Four sliders move the jaws of a tube chuck in and out. Each runs in a radial way and is driven from the side by a pinion.

Datum is the chuck's axis and the way's centre line. The way is 35.1 mm wide and 14 mm deep, closed by a cover, in a body of 135 mm radius with a 92 mm bore. The pinion has 18 teeth of module 1.5, 20 degrees; its axis is 83.4 mm out and 29.5 mm to one side. The clamping tip of the jaw must travel from 5.5 to 46 mm radius. The jaw bolts on top with two M6 screws, 24 and 41 mm outward from its tip, and has a heel that bears on the slider's inner end, 14 mm from the tip. At 5.5 mm the four sliders must not touch one another, and at 46 mm none may stand out of the body.

The tube pushes back with 600 N, about 30 mm above the slider's mid-height. Fine metal dust gets in. We need 480 a year.

The slider is guide, rack and jaw seat in one piece, so its faces must agree. I mill it from pre-hardened 42CrMo4 and cut the teeth last; no heat treatment follows that could bend it.

It is 35 mm wide and 13.9 mm thick, 0.1 mm free in the way each way. It reaches from 14 to 89 mm outward from the tip. With the jaw shut, the inner end is at 19.5 mm radius, outside its neighbours' 17.5 mm half width. With the jaw open, the middle of the outer end is at 46 + 89 = 135 mm, level with the body. A flat end would have its corners at √(135² + 17.5²) = 136.1 mm, 1.1 mm out of the body, so the outer end is an arc of 135 mm radius, centred 46 mm inward of the tip. That leaves 0.5 mm of tooth tip beyond the last gap, which carries no load. Tilting is worst with the jaw shut, when 48 mm of the slider's 75 mm lies in the way: 600 x 30 / 48 = 375 N at the ends.

Thirteen tooth gaps on one side, from 29 to 85.5 mm, keep the pinion in mesh over the 40.5 mm stroke. A tooth sees about 600 / (13.9 x 1.5 x 0.48) = 60 MPa. Two M6 threads go right through.

The model, in OpenSCAD:

```openscad
// Jaw slider.
//
// x runs outward from the jaw's clamping tip, not from the chuck's axis; y = 0 is the way's centre line, z = 0 the slider's underside.

$fn = 96;

BACKLASH = 0.06;  // each gear is cut thin by this share of its module
PRESSURE_ANGLE = 20;
JAW_M = 1.5;
WAY_W = 35;
WAY_DEPTH = 14;
WAY_PLAY = 0.1;
SLIDER_FROM = 14;
SLIDER_TO = 89;
SLIDER_GAP_1 = 29;
SLIDER_GAPS = 13;
BODY_D = 270;  // of the chuck's body
JAW_SCREWS = [24, 41];

// One gap of a rack whose pitch line is the x axis and whose teeth point to +y.
module rack_gap(m) {
    function half(y) = (PI / 2 + BACKLASH) * m / 2 + y * tan(PRESSURE_ANGLE);
    bottom = -1.25 * m;
    top = 1.2 * m;
    polygon([
        [-half(bottom), bottom],
        [half(bottom), bottom],
        [half(top), top],
        [-half(top), top]
    ]);
}

SLIDER_T = WAY_DEPTH - WAY_PLAY;

module slider() {
    linear_extrude(height = SLIDER_T)
        difference() {
            intersection() {
                translate([SLIDER_FROM, -WAY_W / 2])
                    square([SLIDER_TO + 1 - SLIDER_FROM, WAY_W]);  // 1 mm over, for the arc to cut
                translate([SLIDER_TO - BODY_D / 2, 0])
                    circle(d = BODY_D, $fn = 720);  // with the jaw open, the outer end is level with the body
            }
            for (k = [0 : SLIDER_GAPS - 1])
                translate([SLIDER_GAP_1 + k * PI * JAW_M, WAY_W / 2 - JAW_M])
                    rack_gap(JAW_M);
            for (x = JAW_SCREWS)
                translate([x, 0])
                    circle(d = 6);
        }
}

slider();
```
